A 2.45 kg battery lies on the foam floor of an aircraft and is strapped at different places to balance it. Something has to spread its load and guide the straps. Datum: the front end of the floor on the centreline; y aft, mm.

- The floor is 124 wide between walls, flat over the middle 112, and 297 long.
- Pack: 91 wide, 200 long. It lies from y −44 to 156, or from y 76 to 276.
- Straps 20 wide and 1.5 thick go round the pack and under this piece, in channels in the foam centred at y 32, 126, 196 and 266.
- Two hook-and-loop strips, 20 x 280, are stuck on top, centred 31 either side.
- Up to 3 g, so 72 N.
- Light; 1,000 a year, glued down.

Spread over the pack's length, 72 N hardly loads the foam; the risk is a strap cutting into it. A flat sheet of 1.5 mm polycarbonate resists that and does not crack at the slots. One stroke of a steel-rule die cuts it.

It measures 110 x 289 mm, so it lies inside the floor's flat part. Four pairs of slots sit over the channels, 46.5 mm from the centreline, where a strap runs straight down the pack's side. Each is 26 x 4 mm, enough to thread a strap by hand. The pairs serve both positions of the pack.

Ten slots of 36 x 21 mm down the middle save weight, with 7 mm bars between them. They stop 18 mm from the centreline, and the strap slots begin at 44.5 mm. That leaves an unbroken band on each side for the hook-and-loop strips.

CAD program (CadQuery, mm):

```python
"""Battery tray, drawn about its own middle, which lies 151.5 aft of the floor's front end; its underside is on z = 0.

BAY_STOP, TRAY_Y and STRAP_SLOTS are measured from the aircraft's nose, 184 ahead of the floor's front end.
"""

import cadquery as cq

BAY_STOP = 481
TRAY_Y = 191
TRAY = (110, BAY_STOP - 1 - TRAY_Y, 1.5)
BATTERY = (91, 200, 64)
STRAP_SLOTS, STRAP = (216, 310, 380, 450), (20, 1.5)


def both(half):
    return -half, half


centre = TRAY_Y + TRAY[1] / 2
strap_slots = [(x, y - centre) for x in both(BATTERY[0] / 2 + 1) for y in STRAP_SLOTS]
lightening_slots = [(0, y) for y in range(-126, 127, 28)]

tray = (
    cq.Workplane("XY")
    .box(*TRAY, centered=(True, True, False))
    .edges("|Z")
    .fillet(6)
    .faces(">Z")
    .workplane(origin=(0, 0, TRAY[2]))
    .pushPoints(strap_slots)
    .slot2D(STRAP[0] + 6, 4, 90)
    .cutThruAll()
    .pushPoints(lightening_slots)
    .slot2D(36, 21)
    .cutThruAll()
)

result = tray
```
